Please design the moving table under the vise of a key cutting machine. It catches brass chips and keeps the hole in the deck below it covered.

Take the vise's vertical axis as datum, x toward the wheel, y along the key. The deck's opening is 54 (x) by 90 (y), with a felt rim round it that presses on the table's underside. From the position centred over the opening, the table travels ±14 in x and ±30 in y. The deck's front edge is 75 mm from the datum in that position, and the table may not pass it.

Below, a post 23.92 × 27.92 with 3.5 mm corners carries the table on the datum. Above stands the vise's pedestal, x −39 to 17, y ±36, corners 3.5. Four M4 bolts at (±7.5, ±9.5) clamp all three. A cable socket with a 12 mm hexagon nut comes up through the middle. The cut pushes with 93 N, 55 mm above the table. 150 a year.

Cover decides the size. Along y the opening and the travel take 90 + 60 = 150 mm, so I make the table 154 and keep 2 mm of overlap at either end. Along x it could be shorter, but a wider table catches more chips. At 120 mm its front edge reaches 60 + 14 = 74, just inside the deck's 75.

It is milled from 6061-T6 plate on both sides, 9.3 mm thick, and anodised black so that the felt rubs on a hard face. A pocket 2 mm deep underneath takes the post and one 1 mm deep on top takes the pedestal. These shallow registers place the parts, with 0.04 mm of play a side at the post and 0.1 mm at the pedestal. Friction under the bolts carries the side force: at a coefficient of 0.1, 93 N takes 930 N of clamping, or 233 N a bolt, and a tightened M4 gives over 2000 N. 6.3 mm of metal stays between the pockets.

The bolts pass through 4.5 mm holes. The middle hole is 16 mm, which clears the socket nut's corners at 13.9. Corners have 8 mm radii and the upper edge 2 mm, since hands pass there all day.

The model, in CadQuery:

```python
"""Table, about the vise's axis. z counts from the bench, 158 mm below the deck's top."""

import cadquery as cq

BOTH = (-1, 1)

CLEAR = {3: 3.4, 4: 4.5, 5: 5.5, 6: 6.6, 8: 9}
DECK_Z = 158
RISER_SIZE = (24, 28)
RISER_R = 3.5
REGISTER = 2
RISER_BOLTS = [(s * 7.5, t * 9.5) for s in BOTH for t in BOTH]
WIPER_T = 6
FELT_T = 5
FELT_SQUEEZE = 0.3
TABLE_SIZE, TABLE_R, TABLE_EDGE, TABLE_Z, TABLE_TOP = (120, 154), 8, 2, DECK_Z + WIPER_T + FELT_T - FELT_SQUEEZE, 178
PEDESTAL_X = (-39, 17)
PEDESTAL_HALF = 36
PEDESTAL_Z = 177
PEDESTAL_R = 3.5
SOCKET_ROOM = 16


def block(size, height, origin, radius):
    """A box standing on its origin, its upright edges rounded."""
    return (
        cq.Workplane("XY", origin=origin)
        .box(*size, height, centered=(True, True, False))
        .edges("|Z")
        .fillet(radius)
    )


PEDESTAL_SEAT = block(
    (PEDESTAL_X[1] - PEDESTAL_X[0] + 0.2, 2 * PEDESTAL_HALF + 0.2),
    TABLE_TOP - PEDESTAL_Z,
    (sum(PEDESTAL_X) / 2, 0, PEDESTAL_Z),
    PEDESTAL_R,
)

table = (
    block(TABLE_SIZE, TABLE_TOP - TABLE_Z, (0, 0, TABLE_Z), TABLE_R)
    .faces(">Z")
    .edges()
    .fillet(TABLE_EDGE)
    .cut(block(RISER_SIZE, REGISTER, (0, 0, TABLE_Z), RISER_R))
    .cut(PEDESTAL_SEAT)
    .copyWorkplane(cq.Workplane("XY", origin=(0, 0, TABLE_TOP)))
    .pushPoints(RISER_BOLTS)
    .hole(CLEAR[4])
    .copyWorkplane(cq.Workplane("XY", origin=(0, 0, TABLE_TOP)))
    .pushPoints([(0, 0)])
    .hole(SOCKET_ROOM)
)

result = table
```
